- The back of a ring light round a robot's face: it encloses the LEDs, keeps their light from leaking backward and holds the diffuser.
- Datum: ring's middle on the back face, z forward.
- LED carrier: an aluminium ring, radius 177 to 222 mm, lying on the floor inside. M5 studs point back at (±135, -127) and (±38, -186), M3 threads at radius 212 mm and -15°, 50°, 130° and 195°. Circuit boards on it reach from radius 174.5 to 224.5 mm, 4 to 5.6 mm above its underside.
- Mounting: clamped against the back by the studs, which carry any push on the ring.
- Diffuser: opal, 470 mm outside, 328 mm bore. Grooves in its two walls, at radius 165.7 and 233.3 mm and z = 24 to 26.8, snap over this part.
- Supply lead at (8, -189). Heat 26 W.
- 40 a year.

The carrier and its studs take the loads, so this part only has to be a light, opaque channel. Vacuum-formed black ABS does that with one cheap tool, where an injection mould for a ring this wide can't pay at 40 a year.

A 3 mm sheet is drawn into a hollow tool, which shapes the back that the mounting touches. About 2 mm remains in the channel. The walls have 3° of draft to release. The floor is 56 mm wide outside, which leaves the circuit boards about 1.3 mm on each side.

At z = 24 both walls turn outward into flat rims, 2 mm thick, for the diffuser's 2.8 mm grooves. Their edges, at radius 166 and 233 mm, are routed after forming, since a drawn edge isn't exact enough for a snap. They stop 0.3 mm short of the grooves' floors. The sheet touches the tool first at the rims and stays nearly 3 mm thick there, too thick for the grooves, so the router also skims the rims' fronts down to z = 26, which leaves the 2 mm.

Holes of 5.5 mm pass the four studs and the lead. Four of 3.4 mm take the screws that draw the floor to the carrier.

The part in CadQuery (millimetres):

```python
"""Ring housing."""

import math
import cadquery as cq

RING_D = 470
RING_BORE = 328
RING_MID = (RING_D + RING_BORE) / 4
FORM_DRAFT, HOUSING_R = 3, 3.5
HOUSING_T, RIM_Z, HOUSING_FLOOR, HOUSING_RIM = 2, 24, 28, 33.5  # the last two from the middle of the band
LED_FEED = (RING_MID - 10, 2.4)
RING_STUDS = [(-135, -127), (135, -127), (-38, -186), (38, -186)]
RING_SCREWS = [(212, a) for a in (-15, 50, 130, 195)]
CLEAR = {3: 3.4, 4: 4.5, 5: 5.5, 6: 6.6, 8: 9}


def sin(degrees):
    return math.sin(math.radians(degrees))


def cos(degrees):
    return math.cos(math.radians(degrees))


def tan(degrees):
    return math.tan(math.radians(degrees))


def polar(radius, degrees):
    return radius * cos(degrees), radius * sin(degrees)


def housing_line(reach, inset=0):
    """The ring's channel, inset from its outside, out to reach on each side of the band's middle."""
    floor = HOUSING_FLOOR - inset * tan((90 - FORM_DRAFT) / 2)
    half = [(floor, inset), (floor + RIM_Z * tan(FORM_DRAFT), RIM_Z + inset), (reach, RIM_Z + inset)]
    return [(RING_MID - x, z) for x, z in reversed(half)] + [(RING_MID + x, z) for x, z in half]


def bends(z):
    """Picks the channel's corners at a height, without the rims' free edges."""
    return lambda e: (
        e.geomType() == "CIRCLE"
        and abs(e.Center().z - z) < 0.01
        and abs(e.radius() - RING_MID) < HOUSING_RIM - 0.1
    )


FEED_HOLE = polar(LED_FEED[0], LED_FEED[1] - 90)
RING_SCREW_AT = [polar(*screw) for screw in RING_SCREWS]

housing = (
    cq.Workplane("XZ")
    .polyline(housing_line(HOUSING_RIM) + housing_line(HOUSING_RIM, HOUSING_T)[::-1])
    .close()
    .revolve(360, (0, 0, 0), (0, 1, 0))
)
for z, radius in [
    (0, HOUSING_R),
    (HOUSING_T, HOUSING_R - HOUSING_T),
    (RIM_Z, HOUSING_R),
    (RIM_Z + HOUSING_T, HOUSING_R + HOUSING_T),
]:
    housing = housing.edges().filter(bends(z)).fillet(radius)

stud_holes = (
    cq.Workplane("XY")
    .pushPoints([*RING_STUDS, FEED_HOLE])
    .circle(CLEAR[5] / 2)
    .extrude(HOUSING_T)
)
screw_holes = cq.Workplane("XY").pushPoints(RING_SCREW_AT).circle(CLEAR[3] / 2).extrude(HOUSING_T)

result = housing.cut(stud_holes).cut(screw_holes)
```
